This closes the filler neck of a 100 L spray tank on a drone. It comes off at every refill, by gloved hand, and must let air in while the pumps draw.

- Neck: HDPE, 186 mm outside thread, pitch 6 mm, running from 6 to 20 mm below the rim.
- Seal: a flat rubber ring, 158 × 185 mm, 3 mm thick, squeezed to 2.4 mm on the rim.
- Vent: a membrane on a 38 mm polypropylene disc, to be welded on; it passes 60 L/min at 70 mbar.
- Pumps draw up to 30 L/min.
- Sun, pesticide, sloshing liquid.
- 20,000 a year.

Half the vent's rated flow leaves about 35 mbar of suction under the cap. On 186 mm that is 95 N, which a 3 mm roof carries.

The vent's carrier is polypropylene, and only the same plastic welds to it well, so the cap is PP too. It also stands the chemicals. Sun makes plain PP brittle, so the grade is a UV-stabilised one. The vent sits on a raised crown, 14 mm above the rim, over a 30 mm hole, so that liquid on the roof runs away from the membrane.

The skirt reaches 20 mm down, over the whole length of the neck's thread. At 6 mm pitch that gives a little over two turns: quick to open, and coarse enough not to jam with dried spray. Sixteen ribs bring the outside to 204 mm for a gloved grip.

That grip doesn't squeeze a solid rubber seal to 2.4 mm. The rim is flat out to 174 mm, so 42 cm² of the ring bears on it; at about 0.5 N/mm² for a fifth of its thickness that takes 2.1 kN, and with a friction of 0.2 some 75 N m at the cap, where a gloved hand gives about 20. So the seal's designer is asked for a ring of closed-cell EPDM sponge, 158 × 185 × 3 mm: at about 0.05 N/mm² it needs 210 N, or 8 N m.

It is injection-moulded on a core that unscrews.

CAD program (CadQuery, mm):

```python
"""Tank cap, of UV-stabilised PP. It seals on a ring of closed-cell EPDM sponge."""

import cadquery as cq

DRAFT = 1.0
SQUEEZED = 0.8  # what is left of the sponge ring's thickness when it is fitted
NECK_D = 186
CAP_D = 204
CAP_SEAL, VENT_D = (NECK_D - 28, NECK_D - 1, 3), 30

r, seal = NECK_D / 2, CAP_SEAL[2] * SQUEEZED

part = (
    cq.Workplane("XZ")
    .polyline([
        (r, -20), (r + 3.6, -20), (r + 3, seal + 3), (30, seal + 3), (27, 14),
        (VENT_D / 2, 14), (VENT_D / 2 + 0.1, 11), (24.8, 11), (27.8, seal), (r, seal),
    ])
    .close()
    .revolve(360, (0, 0, 0), (0, 1, 0))
)
# the rim's top edge, then the top edge of the raised middle
part = part.edges(cq.selectors.RadiusNthSelector(-2)).fillet(3)
part = part.faces(">Z").edges(cq.selectors.RadiusNthSelector(-1)).fillet(2)

# grip ribs
rib = (
    cq.Workplane("XY", origin=(0, 0, -20))
    .placeSketch(cq.Sketch().rect(CAP_D / 2 - r - 2, 3.4).vertices().fillet(1))
    .extrude(22, taper=DRAFT)
)
ribs = (
    cq.Workplane("XY")
    .polarArray((CAP_D / 2 + r + 2) / 2, 0, 360, 16)
    .eachpoint(lambda loc: rib.val().moved(loc))
)

result = part.union(ribs)
```
